Design the upright bearing housing for the steered rear wheels of a walk-behind lifting machine. It guides the kingpin sideways only; the weight passes over it by another path.

- It stands in a horizontal steel box beam, 180 mm high and 120 mm wide with 5 mm walls. The beam's underside is 432 mm above the floor, and the beam can be drilled to suit.
- Kingpin journal: 40 mm, bare steel, turning 90° each way.
- Two flanged bushes guide it: 44 mm outside, 24 mm long in the seat, flange 53 × 2 mm with a 2 mm radius beneath.
- The kingpin's shoulder and nut are 197 mm apart and need 3 mm of total float.
- Side force: 2 kN at the floor.
- Mud and rain, no regular greasing. Sixty are needed yearly.

Float and flanges settle the length: 197 − 3 − 2 × 2 = 190 mm. In the 180 mm beam this leaves 5 mm at each end for a weld.

The bushes go at the extreme ends, with centres 166 mm apart. A 2 kN force at the floor then puts 2 × 605 / 166 = 7.3 kN on the lower bush, or 7.6 MPa on its 40 × 24 mm.

I turn the tube from S355, 59.9 mm outside, which leaves about 8 mm round the 44 mm seats and backs the 53 mm flanges. Each seat is 26 mm deep, 2 mm more than the bush. Between them the bore is 42 mm, so a 1 mm space round the journal holds a packing of grease that keeps the bare steel from rusting.

The seats are turned small and bored after welding. Their 2.2 mm chamfers clear the flange radii.

CAD program (build123d, mm):

```python
"""Head tube. It is packed with grease, which keeps the kingpin's bare journal from rusting.

z points up from the tube's lower end, which is 427 above the floor.
"""

from build123d import *

LEAD_IN = 0.8
SLIDE_BUSH = (40.06, 44, 24, 53, 2)
FLANGE_ROOM = 0.2  # the radius under a flange equals its thickness, and the seat's chamfer is so much larger
HEAD_TUBE_D = 60
HEAD_TUBE_BORE = 42
HEAD_TUBE_L = 190
Z = Vector(0, 0, 1)


def rod(diameter, start, way, length, mode=Mode.ADD):
    add(Solid.make_cylinder(diameter / 2, length, Plane(start, z_dir=way)), mode=mode)


def step(diameter, low, high, mode=Mode.ADD):
    """A turned step on the z axis."""
    rod(diameter, (0, 0, low), Z, high - low, mode)


def rims(part, *circles):
    """The part's circles (diameter, z) on the z axis."""
    edges = part.edges().filter_by(GeomType.CIRCLE)
    return [e for e in edges for d, z in circles if abs(2 * e.radius - d) < 0.01 and (e.arc_center - Z * z).length < 0.01]


def lead_in(part, *circles, size=LEAD_IN):
    chamfer(rims(part, *circles), size)


def seat_chamfer(bush):
    return bush[4] + FLANGE_ROOM


seat, depth = SLIDE_BUSH[1], SLIDE_BUSH[2] + 2
with BuildPart() as tube:
    step(HEAD_TUBE_D - 0.1, 0, HEAD_TUBE_L)
    step(HEAD_TUBE_BORE, 0, HEAD_TUBE_L, Mode.SUBTRACT)
    for low in (0, HEAD_TUBE_L - depth):
        step(seat, low, low + depth, Mode.SUBTRACT)
    lead_in(tube, (HEAD_TUBE_D - 0.1, 0), (HEAD_TUBE_D - 0.1, HEAD_TUBE_L), size=0.5)
    lead_in(tube, (seat, 0), (seat, HEAD_TUBE_L), size=seat_chamfer(SLIDE_BUSH))

result = tube.part
```
